Job: turn a piston's lift into the opening and closing of two gripper jaws. Heights are from the jaw guide's floor, with the jaws closed and the piston down.

Each jaw has a slanted T-slot, 35 degrees from the lift axis and 14.3 mm wide. Its outer face passes 15 mm from the centre at 4.4 mm height. Lips 2.5 mm high stand in from both slot walls, 4.6 mm behind that face, and are 3.6 mm thick. At the slot's mouth the jaw's top is at 18.6 mm, and a 45-degree ramp 0.5 mm wide leads from it down to the outer face. The lift is 14.28 mm, and a plate closes the space above at 19 mm. Below is a pocket 44 x 15 mm, 4 mm deep, with a 13 mm guide bore in its floor. An O-ring 12.5 x 1.5 mm in that bore seals the cylinder's air on the rod. The piston's seat is at -27.6 mm, and an M6 screw comes up through it.

At 8 bar the piston pulls with 1,055 N and each jaw resists with 440 N. At assembly the piece is lowered into jaws that may stand 1.5 mm off their place. 1,500 a year, greased.

The wings and the rod slide under load, so head and rod are one piece of 16MnCr5, milled and turned, then case hardened and ground.

The head is 38 mm long at the toes, 30 mm on top, 14 mm wide and 8 mm high. Raised, it stays 0.3 mm below the plate. Each wing is 4.5 mm thick. Grooves 4 mm wide and 3 mm deep behind it take the jaw's lips and form the hook that pulls the jaw shut.

With the jaws closed, only 4.4 mm of the head's height is in the slots. The two hook faces of each wing then bear on about 25 mm². Friction carries part of the pull, so at most 1,055/2/sin 35 = 920 N presses on them. That gives 37 MPa, which hardened steel takes easily.

A 2 mm bevel under each toe covers the 1.5 mm error at assembly, and bevels along the wings' feet turn the head into line. The rod is 12.92 mm thick and 24 mm long, with an M6 thread in its end.

CAD program (build123d, mm):

```python
"""Wedge hook. z = 0 is the underside of the head; the rod hangs below it."""

from math import cos, radians, sin, tan
from build123d import *

M6 = (6, 1, 5)
DRILL_POINT = 140
LEAD_IN = 0.3
WEDGE_ANGLE = 35  # from the piston's axis
WEDGE_RATIO = tan(radians(WEDGE_ANGLE))
WEDGE_TOP_L, WEDGE_L, WEDGE_W, WEDGE_H = 30, 38, 14, 8
WING_T, HOOK_GROOVE_W, HOOK_GROOVE_DEPTH, HOOK_GROOVE_R = 4.5, 4, 3, 0.5
WING_LEAD, WING_LEAD_L = 0.8, 6  # bevels at the foot of each wing turn the wedge into line with the jaws
TOE_LEAD = 2  # a bevel under each toe meets the jaw's ramp, with the jaw up to 1.5 off its place
ROD_D, ROD_L, ROD_TAP = 12.92, 24, (M6, 10, 12.5)
ROD_LEAD, ROD_LEAD_ANGLE, RELIEF_D, RELIEF_W, RELIEF_RAMP = 0.6, 30, 12.4, 1.3, 0.7


def facing(point, outward):
    """A place on a face, with Z pointing out of the metal."""
    return Location(Plane(origin=point, z_dir=outward))


def wing_plane(x, z):
    """Square to the slope of a wing whose outer face passes through x, z; local X points out of that face."""
    a = radians(WEDGE_ANGLE)
    return Plane(origin=(x, 0, z), x_dir=(cos(a), 0, sin(a)), z_dir=(-sin(a), 0, cos(a)))


def hole(*steps, lead=LEAD_IN, point=True, behind=0):
    """What a stepped hole takes away, down from z = 0; steps are (diameter, depth), and the last ends in the drill's point."""
    radius = steps[0][0] / 2
    corners, top = [(0, behind)] + [(radius + lead, behind)] * bool(lead), -lead or behind
    for d, depth in steps:
        corners += [(d / 2, top), (d / 2, -depth)]
        top = -depth
    corners.append((0, top - point * d / 2 / tan(radians(DRILL_POINT / 2))))
    with BuildPart() as cutter:
        with BuildSketch(Plane.XZ):
            Polygon(*reversed(corners), align=None)
        revolve(axis=Axis.Z)
    return cutter.part


def tapped(thread, depth, drilled, **options):
    return hole((thread[0], depth), (thread[2], drilled), **options)


toe_z = WEDGE_H - (WEDGE_L - WEDGE_TOP_L) / 2 / WEDGE_RATIO
lead = ROD_LEAD * tan(radians(ROD_LEAD_ANGLE))
with BuildPart() as wedge:
    with BuildSketch(Plane.XZ):
        Polygon((0, 0), (WEDGE_L / 2 - TOE_LEAD, 0), (WEDGE_L / 2, TOE_LEAD), (WEDGE_L / 2, toe_z), (WEDGE_TOP_L / 2, WEDGE_H), (0, WEDGE_H), align=None)
    extrude(amount=WEDGE_W / 2, both=True)
    # the grooves behind each wing make the hook
    with BuildSketch(wing_plane(WEDGE_TOP_L / 2, WEDGE_H)):
        with Locations(*[(-WING_T, side * WEDGE_W / 2) for side in (-1, 1)]):
            RectangleRounded(HOOK_GROOVE_W, 2 * HOOK_GROOVE_DEPTH, HOOK_GROOVE_R, align=(Align.MAX, Align.CENTER))
    extrude(amount=2 * WEDGE_H, both=True, mode=Mode.SUBTRACT)
    with BuildSketch(Plane.YZ.offset(WEDGE_L / 2)):
        with Locations(*[(side * WEDGE_W / 2, 0) for side in (-1, 1)]):
            RegularPolygon(WING_LEAD, 4)
    extrude(amount=-WING_LEAD_L, mode=Mode.SUBTRACT)
    mirror(about=Plane.YZ)
    with BuildSketch(Plane.XZ):
        Polygon((0, -ROD_L), (ROD_D / 2 - lead, -ROD_L), (ROD_D / 2, ROD_LEAD - ROD_L), (ROD_D / 2, -RELIEF_W),
                (RELIEF_D / 2, RELIEF_RAMP - RELIEF_W), (RELIEF_D / 2, 0), (0, 0), align=None)
    revolve(axis=Axis.Z)
    with Locations(facing((0, 0, -ROD_L), (0, 0, -1))):
        add(tapped(*ROD_TAP), mode=Mode.SUBTRACT)

result = wedge.part
```
